- Floor of a voltage stabiliser's case, which stands on a shelf or hangs on a wall. It carries the transformer.
- Datum: middle of the case's front face, level with this part's underside; x right, y back, z up.
- Transformer: four feet, M5 from below, at x -165 and 15, y 43 and 129. They must be able to shift 2 mm either way in y.
- Hood: side walls 417.6 mm apart inside; its front and rear flanges begin at x ±195.
- Front cover against y 1.2, with an M4 screw at x 0, z 8. Back panel against y 148.8, with 4 mm pegs at x -145 and -5, z 10.
- Two runners underneath: M3 at x ±197, y 28.5 and 128.5.
- A finned heat sink above x 50 to 194, y 92 to 145, draws its air from below. No opening may admit a finger.
- Hard set-down: 780 N on the transformer.
- Indoors, 5 to 40 °C; 3,000 a year.

The set-down decides the shape. With 780 N shared by four feet, the right runner bears (390 x 32 + 390 x 212) / 394 = 242 N, and the moment at the right-hand feet is 242 x 182 = 44,000 N mm. A flat 2 mm sheet would see 44,000 / 98 = 450 MPa. Walls 17 mm high on all four sides raise the section modulus to about 330 mm³, which gives 133 MPa before hood and back panel help.

It is punched and bent from 2 mm DC01 and coated with the body. The front and rear walls stop 0.5 mm short of the hood's flanges. The holes for the cover's nut and the pegs lie close to a bend, so they are drilled after bending, with the floor as datum.

Slots of 9 x 5.5 let the transformer's M5 screws move 2 mm each way in depth. Two rows of eleven slots, 4 x 30, feed the heat sink and keep fingers out.

CAD program (CadQuery, mm):

```python
"""Base. The tray that carries the transformer. Origin: middle of the case's front face, 1.2 mm before this part's front wall, level with its underside."""

import cadquery as cq

SIDES = (-1, 1)
CLEAR = {3: 3.4, 4: 4.5, 5: 5.5, 6: 6.6}
CLINCH = {3: (4.2, 6.3, 1.5), 4: (5.4, 7.9, 2), 5: (6.4, 8.7, 2), 6: (8.7, 11, 4)}  # shank, body, height
WIDTH, DEPTH = 420, 150
SHEET, PLATE = 1.2, 2  # each bent at an inside radius of one thickness
FOOT_L = 143
FOOT_H = 4
FOOT_X = 197
FOOT_Y = DEPTH - FOOT_L / 2  # flush with the back, toward which the weight lies
FOOT_RIBS = 3
FOOT_RIB_PITCH = 25
FOOT_PITCH = (FOOT_RIBS + 1) * FOOT_RIB_PITCH
BACK = DEPTH - SHEET
MID_Y = DEPTH / 2
FLANGE = 15
CORNER_GAP = 0.5
BASE_H = 17
COVER_LOW_Z = 12
VENT_L = 30
SIDE_VENT_W = 4
BASE_VENT_PITCH, BASE_VENTS, BASE_VENT_Y = 10, 11, (83, 121)  # none lies under a winding or a bare terminal
PEG_HOLE = 4.2
PEG_PITCH = 140
BASE_PEG_Z = 14
CORE_X = -75
CORE_Y = 86
LIMB = 50
STACK = 56
WINDOW_L = 130
YOKE_PITCH = WINDOW_L + LIMB
CLAMP_BOLT = 15
MOUNTING_SLOT = (9, CLEAR[5])
SINK_X = 122


def corners(pitch, centre=(0, 0)):
    return [(centre[0] + i * pitch[0] / 2, centre[1] + j * pitch[1] / 2) for i in SIDES for j in SIDES]


FOOT_BOLTS = corners((2 * FOOT_X, FOOT_PITCH), (0, FOOT_Y))
CORE_FEET = corners((YOKE_PITCH, STACK + 2 * CLAMP_BOLT), (CORE_X, CORE_Y))
CORE_PEGS_X = [CORE_X + s * PEG_PITCH / 2 for s in SIDES]


def folded(width, length, t):
    """A channel of sheet t thick, width over its two upright sides, running length along Y."""
    outside = (
        cq.Workplane("XY")
        .box(width, length, BASE_H, centered=(True, True, False))
        .edges("|Y and <Z")
        .fillet(2 * t)
    )
    inside = (
        cq.Workplane("XY", origin=(0, 0, t))
        .box(width - 2 * t, length, BASE_H, centered=(True, True, False))
        .edges("|Y and <Z")
        .fillet(t)
    )
    return outside.cut(inside)


along = folded(WIDTH - 2 * SHEET, DEPTH - 2 * SHEET - 4 * PLATE, PLATE)
across = folded(DEPTH - 2 * SHEET, WIDTH - 2 * (FLANGE + CORNER_GAP), PLATE).rotate((0, 0, 0), (0, 0, 1), 90)
base = along.union(across).translate((0, MID_Y, 0))

# air inlets under the heat sink, and fixing holes
vents = [(SINK_X + (i - (BASE_VENTS - 1) / 2) * BASE_VENT_PITCH, y) for y in BASE_VENT_Y for i in range(BASE_VENTS)]
base = (
    base
    .cut(cq.Workplane("XY").pushPoints(vents).rect(SIDE_VENT_W, VENT_L).extrude(PLATE))
    .cut(cq.Workplane("XY").pushPoints(CORE_FEET).slot2D(*MOUNTING_SLOT, angle=90).extrude(PLATE))
    .cut(cq.Workplane("XY").pushPoints(FOOT_BOLTS).circle(CLINCH[3][0] / 2).extrude(PLATE))
)

base = base.cut(
    cq.Workplane("XZ")
    .center(0, COVER_LOW_Z - FOOT_H)
    .circle(CLINCH[4][0] / 2)
    .extrude(-SHEET - PLATE)
)

# for the back panel's pegs
base = base.cut(
    cq.Workplane("XZ", origin=(0, BACK, 0))
    .pushPoints([(x, BASE_PEG_Z - FOOT_H) for x in CORE_PEGS_X])
    .circle(PEG_HOLE / 2)
    .extrude(PLATE)
)

result = base
```
